- Keeps dust and fingers off an optical encoder disc on the back of a motor.
- Datum: motor axis on the circuit board's outer face.
- The disc is 25 mm across and spins 3 to 3.4 mm above the board. Its hub reaches 7 mm and the shaft 7.4 mm.
- Two M2 screws pass through the board at (12.5, -12.5) and (-12.5, 12.5).
- A connector starts at y = 16.4, between x = -3.4 and 7.4.
- A cover plate lies 11.9 mm above the board.
- The surroundings may reach an estimated 70 °C.
- No load beyond screw clamping.
- Annual need: 1,200.

A thin cup with two ears suits moulding, and 1,200 a year can carry a simple two-plate tool. I choose PBT with 30% glass because it stays stiff at 70 °C.

The cup is 30 mm across and 10 mm high, with a 1.2 mm wall. That leaves 1.2 mm round the disc, 1.4 mm over the shaft and 1.9 mm below the cover plate. The connector stays clear by 1.4 mm. Inside and outside both have 1.5 degrees of draft in the same direction, so the wall stays even and the cap leaves the mould without slides.

The ears are 7 mm wide and 1.5 mm thick. Their 3.46 mm holes grip 3.5 mm brass sleeves of the same height as the ear. The sleeves carry the screw force to the board, so the plastic cannot creep and let the screws loosen.

CAD program (CadQuery, mm):

```python
"""Encoder cap."""

import math

import cadquery as cq

ENCODER_SCREWS = [(12.5, -12.5), (-12.5, 12.5)]
CAP_D, CAP_H, CAP_WALL, CAP_EAR_W, CAP_EAR_T, CAP_DRAFT = 30, 10, 1.2, 7, 1.5, 1.5
LIMITER_D, LIMITER_GRIP = 3.5, 0.04  # brass sleeves in the cap's ears carry the screws' force to the board

x, y = ENCODER_SCREWS[0]
ears = (
    cq.Workplane("XY")
    .slot2D(2 * math.hypot(x, y) + CAP_EAR_W, CAP_EAR_W, math.degrees(math.atan2(y, x)))
    .extrude(CAP_EAR_T)
)

room = (
    cq.Workplane("XY")
    .circle(CAP_D / 2 - CAP_WALL)
    .extrude(CAP_H - CAP_WALL, taper=CAP_DRAFT)
    .faces(">Z")
    .edges()
    .fillet(0.6)
)

cap = (
    cq.Workplane("XY")
    .circle(CAP_D / 2)
    .extrude(CAP_H, taper=CAP_DRAFT)
    .faces(">Z")
    .edges()
    .fillet(CAP_WALL + 0.6)
    .union(ears)
    .cut(room)
)

limiters = (
    cq.Workplane("XY")
    .pushPoints(ENCODER_SCREWS)
    .circle((LIMITER_D - LIMITER_GRIP) / 2)
    .extrude(CAP_EAR_T)
)

result = cap.cut(limiters)
```
